- Carries a robot's tilting hand between two cheeks, and houses the gears and belts that drive it.
- Datum: wrist centre. X runs forward along the forearm, Y along the bend axis.
- Rear: reducer output at X = -280; spigot Ø118, twelve M6 on Ø88.
- Forearm's neck: Ø194, ends at X = -277. A key must reach its twelve M8 on Ø160 from the front, along the fork's underside.
- Two drive shafts enter along X, one inside the other. Their bearings in the fork are Ø52, from X = -280 forward, and Ø24, from X = -137 forward.
- Hand: spans Y = -88 to 96, with a hub of radius 103, and must tilt 119° either way. Its body, Ø168 about the hand's own axis, ends 152 from the bend axis.
- Hand's reducer output: seats at Y = 99; Ø97, twelve M5 on Ø72.
- Two cross shafts along Y at X = -225 and -160, in Ø55 bearing sleeves that end at Y = -40. Mitre gears on them run in oil.
- A third sleeve, on the bend axis, carries the hand's far side: Ø68 where the far cheek holds it, with a Ø73 collar.
- Belts run from both shafts to the bend axis, between Y = -109 and -141, and must stay dry.
- Peak torques: 500 N m about X, 395 N m about Y.
- 1,200 a year. Light weight matters; dust all round.

Oil and belts have to be kept apart, so the fork has two rooms: a gear room at the back, and a belt pocket in the far cheek with its floor at Y = -104. The bearing sleeves pass through the wall between them.

Such hollows call for cores. I cast the fork in sand in A356, heat-treat it to T6 and mill it from five sides.

The crotch lies at X = -122, which leaves the hand's hub 19 of room. The cheeks clear the hand's ends by 5 and 4.

The hand's body is tighter. At 119° of tilt it passes the crotch's edges at Z = ±45. With these at X = -123 it would have 123 × sin 119° + 45 × cos 119° - 84 = 1.8 of room. Both faces are raw castings, and each may be 1 out, so they could touch. The edges therefore lie at X = -125: that gives 125 × sin 119° + 45 × cos 119° - 84 = 3.5 of room and leaves 7 of wall.

The rear screws go in from the crotch. Two of the twelve lie behind the sleeves, so ten are used. They carry 500 / (0.044 × 10) = 1,140 N each, which friction under a tight M6 can hold. Their access holes are plugged afterwards. Four of these holes cut the crotch's edges, where the face falls back to X = -127.7, so all the plugs are pressed in to X = -128 and lie below the surface.

CAD program (build123d, mm):

```python
"""Fork."""

from functools import cache
from math import acos, cos, radians, sin, tan
from typing import NamedTuple
from build123d import *

SLIP = 0.04
TIGHT = 0.01
GRIP = 0.03
FREE = 0.02  # more play for a pilot whose seat is too large for the boring head, and is milled
RAMP_ANGLE = 20  # of the lead-in that an O-ring passes, to ISO 3601-2
ZERO_PIN = 8
ZERO_DEPTH = 12
ZERO_BLADE = 4
NOTCH_DEPTH = 2
PITCH = {3: 0.5, 4: 0.7, 5: 0.8, 6: 1, 8: 1.25, 10: 1.5, 12: 1.75, 16: 2, 20: 2.5}
CLEAR = {3: 3.4, 4: 4.5, 5: 5.5, 6: 6.6, 8: 9, 10: 11, 12: 13.5, 16: 17.5}
TAP_DRILL = {3: 2.5, 4: 3.3, 5: 4.2, 6: 5, 8: 6.8, 10: 8.5, 12: 10.2, 16: 14, 20: 17.5}


class Holes(NamedTuple):
    """Holes in a face whose Z points out of the metal."""
    face: Plane
    spots: list
    d: float
    depth: float
    kind: str = "through"  # through, blind, tapped, tapped through, reamed
    sink: tuple = ()  # counterbore: diameter, depth
    cone: float = 0  # countersink of 90 degrees: diameter
    drilled: float = 0  # depth of an oil way that goes on behind a thread


class Slots(NamedTuple):
    """Slots along the X of a face whose Z points out of the metal. Each runs between the centres of its round ends."""
    face: Plane
    start: float
    end: float
    width: float
    depth: float
    spots: list = [(0, 0)]


class Seat(NamedTuple):
    """A stepped bore in a face whose Z points out of the metal."""
    face: Plane
    steps: list  # diameter, depth
    lead: float = 1  # chamfer at the mouth
    ramp: float = 0  # depth of a lead-in for an O-ring, in place of that chamfer


class StrainWave(NamedTuple):
    """Hollow strain wave unit. Its flange seats on z = 0, and its output face looks up."""
    flange: float
    thick: float
    body: float
    depth: float
    high: float
    output: float
    bore: float
    input_end: float
    input_z: float
    case_screws: tuple
    output_screws: tuple
    input_screws: tuple


def facing(way, x=0, y=0, z=0):
    """The face through a point that looks along an axis."""
    axis = Vector(*[float(way[0] + "1") * (way[1] == name) for name in "XYZ"])
    return Plane((x, y, z), (0, 1, 0) if way[1] == "X" else (1, 0, 0), axis)


def polar(radius, angle):
    return radius * cos(radians(angle)), radius * sin(radians(angle))


def ring(circle, count, start=0):
    return [polar(circle / 2, start + k * 360 / count) for k in range(count)]


def mirrored(half):
    """An outline from its half above the first axis."""
    return half + [(p[0], -p[1], *p[2:]) for p in reversed(half) if p[1]]


A4_UNIT = StrainWave(175, 14, 140, 40, 30, 118, 46, 64, -48, (158, 12, 6), (88, 12, 6), (55, 6, 4))
HAND_UNIT = StrainWave(147, 11, 115, 32.5, 25, 97, 36, 54, -39.5, (132, 12, 5), (72, 12, 5), (45, 6, 4))
OIL_PLUG = 12
NECK_SCREWS = (160, 12, 8)
NECK_START = 15
KEY_CHANNEL = 16
FORK_WALL = 10
FORK_BACK, FORK_HALF, NEAR_OUT, NEAR_IN, FAR_IN, FAR_OUT = -264, 92, 140, 99, -92, -121
FORK_PLAN = [(100, NEAR_OUT), (-160, NEAR_OUT), (FORK_BACK, 89), (FORK_BACK, -101), (-243, FAR_OUT), (100, FAR_OUT)]
FORK_TIP = [(20, FORK_HALF), (65, 75), (92, 28), (93, 0)]
CROTCH = [(-122, 0), (-125, 45), (-157, FORK_HALF)]  # x, z; the edge at 45 clears the hand's body at full tilt
CROTCH_CORNER = (47, 23)  # chamfer on the belt side: along x and y
A4_OUTPUT_X, FORK_BOSS_R = -280, 66
A5_CROSS_X, A6_CROSS_X = -225, -160
GEAR_PLAN = [(-255, -88, 6), (-170, -88, 6), (-170, -60), (-132, -60, 6), (-132, 88, 6), (-170, 88), (-170, 120, 6), (-255, 78, 6)]
GEAR_SIDE = [(-132, 0), (-132, 40), (-164, 81), (-256, 81)]
POCKET_R = 43
POCKET_RIM = 14
POCKET_FLOOR = -104
COVER_Y = -125
SLEEVE_D, SLEEVE_END, SLEEVE_COLLAR, SLEEVE_BOSS_Y = 55, -40, (61, 3), -46
SLEEVE_SEAT = (56, 14)  # only this step of a sleeve is pressed; its nose is ground to g6, and slides into the fork or the hand's bearing
PIVOT_SLEEVE_SEAT = 68
PIVOT_SLEEVE_COLLAR = 73
NECK_RELIEF = (-272, 103)  # the belt pocket's pad is cast clear of the neck: x, radius
FORK_OIL = [(-235, 45), (-185, 45)]
A5_ZERO = (-62, -66)
CAP_BORE = 86
CAP_FLOOR = 119
CAP_RAMP = 2.5
IDLERS = [(-112, -1), (-88, 1)]
IDLER_OFF = 7.6
THROW = 5
BEARINGS = {"6005": (25, 47, 12), "6007": (35, 62, 14), "6205": (25, 52, 15), "6802": (15, 24, 5), "6805": (25, 37, 7), "6811": (55, 72, 9), "63804": (20, 32, 10)}


def corners(points):
    """The lines and arcs round an outline of (x, y) or (x, y, corner radius): for each corner its start, middle and end."""
    result = []
    for k, p in enumerate(points):
        here = Vector(*p[:2])
        if len(p) == 2:
            result.append((here, here, here))
            continue
        back, ahead = [(Vector(*points[(k + s) % len(points)][:2]) - here).normalized() for s in (-1, 1)]
        half = acos(back.dot(ahead)) / 2
        reach = p[2] / tan(half)
        result.append((here + back * reach, here + (back + ahead).normalized() * (p[2] / sin(half) - p[2]), here + ahead * reach))
    return result


def outline(points, on=Plane.XY):
    edges, spots = [], [[on.from_local_coords(p) for p in corner] for corner in corners(points)]
    for (start, middle, end), following in zip(spots, spots[1:] + spots[:1]):
        if (end - start).length > 1e-6:
            edges.append(Edge.make_three_point_arc(start, middle, end))
        if (following[0] - end).length > 1e-6:
            edges.append(Edge.make_line(end, following[0]))
    return Face(Wire(edges))


def oblong(x0, x1, y0, y1, r=0):
    return [(x, y, r)[:3 if r else 2] for x, y in ((x0, y0), (x1, y0), (x1, y1), (x0, y1))]


def stadium(x0, x1, r):
    return oblong(x0 - r, x1 + r, -r, r, r)


def pad(points, on, length, mode=Mode.ADD):
    extrude(outline(points, on), amount=length, dir=on.z_dir, mode=mode)


def spin(profile, on=Plane.XY, mode=Mode.ADD):
    """Revolves an outline of (radius, height) about the Z of a face."""
    revolve(outline(profile, Plane(on.origin, on.x_dir, -on.y_dir)), Axis(on.origin, on.z_dir), mode=mode)


def post(on, r, length, mode=Mode.ADD, taper=0, bore=0):
    spin([(bore, 0), (r, 0), (r - taper * abs(length), length), (bore, length)], on, mode)


def moved(face, x=0, y=0, z=0):
    return Plane(face.from_local_coords((x, y, z)), face.x_dir, face.z_dir)


def swung(face, angle):
    """The face, turned about its own Z."""
    return Plane(face.origin, face.from_local_coords(polar(1, angle)) - face.origin, face.z_dir)


def slot(*groups):
    for slots in groups:
        for spot in slots.spots:
            pad(stadium(slots.start, slots.end, slots.width / 2), moved(slots.face, *spot), -slots.depth, Mode.SUBTRACT)


def drill(*groups):
    tools = []
    for holes in groups:
        r, top = holes.d / 2, 0
        profile = [(0, 0)]
        if holes.sink:
            top = -holes.sink[1]
            profile += [(holes.sink[0] / 2, 0), (holes.sink[0] / 2, top)]
        profile += [(holes.cone / 2, top), (r, top + r - holes.cone / 2)] if holes.cone else [(r, top)]
        profile.append((r, -holes.depth))
        if holes.kind in ("tapped", "reamed"):
            core = TAP_DRILL[holes.d] / 2 if holes.kind == "tapped" else r - 0.1
            profile += [(core, -holes.depth), (core, -drilled_depth(holes))]
        profile.append((0, profile[-1][1]))
        tool = Solid.revolve(outline(profile, Plane.XZ), 360, Axis.Z)
        tools += [moved(holes.face, *spot).location * tool for spot in holes.spots]
    if tools:
        add(tools, mode=Mode.SUBTRACT)


def drilled_depth(holes):
    return holes.drilled or holes.depth + {"tapped": 2.5 * PITCH.get(holes.d, 0), "reamed": 1}.get(holes.kind, 0)


def bore(*seats):
    for seat in seats:
        r, lead = seat.steps[0][0] / 2, seat.ramp * tan(radians(RAMP_ANGLE)) or seat.lead
        profile, top = [(0, 0), *[(r + lead, 0)] * bool(lead)], -(seat.ramp or lead)
        for d, depth in seat.steps:
            profile += [(d / 2, top), (d / 2, -depth)]
            top = -depth
        spin(profile + [(0, top)], seat.face, Mode.SUBTRACT)


def passing(face, screws, depth, start=0, sink=(), cone=0):
    return Holes(face, ring(*screws[:2], start), CLEAR[screws[2]], depth, "through", sink, cone)


def zero_hole(face, spot=(0, 0), through=0, depth=ZERO_DEPTH):
    return Holes(face, [spot], ZERO_PIN, through or depth, "reamed through" if through else "reamed")


FORK_FAR, COVER_FACE = facing("-Y", y=POCKET_FLOOR), facing("-Y", y=COVER_Y)
COVER_SCREWS = mirrored([(x, POCKET_R + POCKET_RIM / 2) for x in (A5_CROSS_X, A5_CROSS_X / 2, 0)]) + [(A5_CROSS_X - POCKET_R - POCKET_RIM / 2, 0), (POCKET_R + POCKET_RIM / 2, 0)]
RETAINER_SCREWS = mirrored([(x, 35) for x in ((A5_CROSS_X + A6_CROSS_X) / 2, A6_CROSS_X + 35, -34)])
IDLER_SCREWS = [(x, side * (IDLER_OFF + THROW)) for x, side in IDLERS]
SLEEVE_XS = (A5_CROSS_X, A6_CROSS_X, 0)
SLEEVE_BORE = [(SLEEVE_SEAT[0] - GRIP, SLEEVE_SEAT[1] + 2 - SLEEVE_COLLAR[1]), (SLEEVE_D, SLEEVE_BOSS_Y - POCKET_FLOOR - SLEEVE_COLLAR[1])]
FORK_WALL_X, A6_TIP_X, FORK_PORT_X = -257, -137, -120
FORK_SEATS = {
    "A4 output": Seat(facing("-X", A4_OUTPUT_X - 3), [(A4_UNIT.output + FREE, 3), (BEARINGS["6205"][1] - 2 * TIGHT, 30)], 0.5),
    "A6 shaft tip": Seat(facing("-X", A6_TIP_X), [(BEARINGS["6802"][1] + SLIP / 2, BEARINGS["6802"][2]), (20, 7)], 0.5),  # the bearing comes on its shaft, and slides in
    **{f"collar {k}": Seat(moved(FORK_FAR, x), [((SLEEVE_COLLAR[0] if x else PIVOT_SLEEVE_COLLAR) + 1.5, SLEEVE_COLLAR[1])], 0) for k, x in enumerate(SLEEVE_XS, 1)},
    **{f"sleeve {k}": Seat(moved(FORK_FAR, x, 0, -SLEEVE_COLLAR[1]), SLEEVE_BORE if x else [(PIVOT_SLEEVE_SEAT - GRIP, SLEEVE_BORE[0][1])], 0.5) for k, x in enumerate(SLEEVE_XS, 1)},
    "cap": Seat(facing("+Y", y=NEAR_OUT), [(CAP_BORE, NEAR_OUT - CAP_FLOOR), (HAND_UNIT.bore, NEAR_OUT - NEAR_IN)], 0, CAP_RAMP)}
FORK_HOLES = {
    "A4 output": Holes(facing("+X", FORK_PORT_X), [(y, z) for y, z in ring(*A4_UNIT.output_screws[:2], 15) if y > SLEEVE_END],  # two of the twelve lie behind the sleeves, and stay free
                       CLEAR[A4_UNIT.output_screws[2]], FORK_PORT_X - A4_OUTPUT_X, sink=(13, FORK_PORT_X - FORK_WALL_X)),
    "A5 output": passing(facing("+Y", y=CAP_FLOOR), HAND_UNIT.output_screws, CAP_FLOOR - NEAR_IN),
    "cover": Holes(COVER_FACE, COVER_SCREWS, 5, 12, "tapped"),
    "retainer": Holes(FORK_FAR, RETAINER_SCREWS, 4, 7, "tapped"),
    "idlers": Holes(FORK_FAR, IDLER_SCREWS, 5, 12, "tapped"),
    "oil": Holes(facing("-Z", z=-FORK_HALF), [(x, -y) for x, y in FORK_OIL], OIL_PLUG, FORK_HALF - GEAR_SIDE[-1][1], "tapped through"),
    "A5 zero": zero_hole(facing("-Y", y=FAR_OUT), A5_ZERO, FAR_IN - FAR_OUT)}
FORK_NOTCH = Slots(swung(facing("-X", FORK_BACK), 90), FORK_HALF - 8, FORK_HALF + 3, ZERO_BLADE, NOTCH_DEPTH + 2)


def key_channel(wall=0):
    """The way of a key to the neck's screws; with a wall, the rib that it leaves in the gear room."""
    y, z = polar(NECK_SCREWS[0] / 2, 270 - NECK_START)
    half, lean = KEY_CHANNEL / 2 + wall, 2
    pad([(y - half, z + half, half - 2), (y + half, z + half, half - 2), (y + half + lean, -FORK_HALF - 10), (y - half - lean, -FORK_HALF - 10)], facing("+X", FORK_BACK - 1), -FORK_BACK, Mode.SUBTRACT)


def drafted(plan, half):
    """A prism that slims to both sides of the parting, z = 0."""
    for way in (-1, 1):
        extrude(outline(plan), amount=half, dir=(0, 0, way), taper=1.2)


@cache
def fork_outside():
    across = facing("-Y", y=200)
    with BuildPart() as slot:
        run, rise = CROTCH_CORNER
        for way in (-1, 1):
            loft([outline([(150, NEAR_IN + 2 + lean), (x, NEAR_IN + 2 + lean), (x, FAR_IN + rise - lean), (x + run, FAR_IN - lean), (150, FAR_IN - lean)], Plane.XY.offset(way * z))
                  for x, z in CROTCH for lean in [z * tan(radians(1.2))]], ruled=True)
    with BuildPart() as body:
        drafted(FORK_PLAN, FORK_HALF)
        pad(mirrored([(-300, 100), (FORK_TIP[0][0] - 17.5, 100), *FORK_TIP[1:]]), across, 400, Mode.INTERSECT)
        add(slot.part, mode=Mode.SUBTRACT)
        pad(stadium(A5_CROSS_X, 0, POCKET_R + POCKET_RIM), COVER_FACE, COVER_Y - POCKET_FLOOR - 6)
        post(facing("-X", NECK_RELIEF[0]), NECK_RELIEF[1], 20, Mode.SUBTRACT)
        post(facing("-X", FORK_BACK + 4), FORK_BOSS_R, FORK_BACK + 7 - A4_OUTPUT_X)
        post(facing("+Y", y=NEAR_IN), HAND_UNIT.output / 2 + 2, 8)
        key_channel()
    return body.part


@cache
def fork_room():
    """The gear room, which opens to the back and to the belt pocket."""
    with BuildPart() as room:
        pad(GEAR_PLAN, Plane.XY.offset(-100), 200)
        pad(mirrored(GEAR_SIDE), facing("-Y", y=200), 400, Mode.INTERSECT)
        pad(stadium(A5_CROSS_X, A6_CROSS_X, SLEEVE_D / 2 + 14), facing("-Y", y=SLEEVE_BOSS_Y), 60, Mode.SUBTRACT)
        post(facing("+X", A6_TIP_X), 17, 10, Mode.SUBTRACT)
        key_channel(FORK_WALL)
        post(facing("-X", -250), BEARINGS["6205"][1] / 2 - 3, 33)
        pad(stadium(A5_CROSS_X, 0, POCKET_R), FORK_FAR, POCKET_FLOOR - COVER_Y)
        for x in SLEEVE_XS:
            post(moved(FORK_FAR, x), SLEEVE_D / 2 - 3, -64 if x else -14)
    return room.part


with BuildPart() as fork:
    add(fork_outside())
    add(fork_room(), mode=Mode.SUBTRACT)
    bore(*FORK_SEATS.values())
    drill(*FORK_HOLES.values())
    slot(FORK_NOTCH)

result = fork.part
```
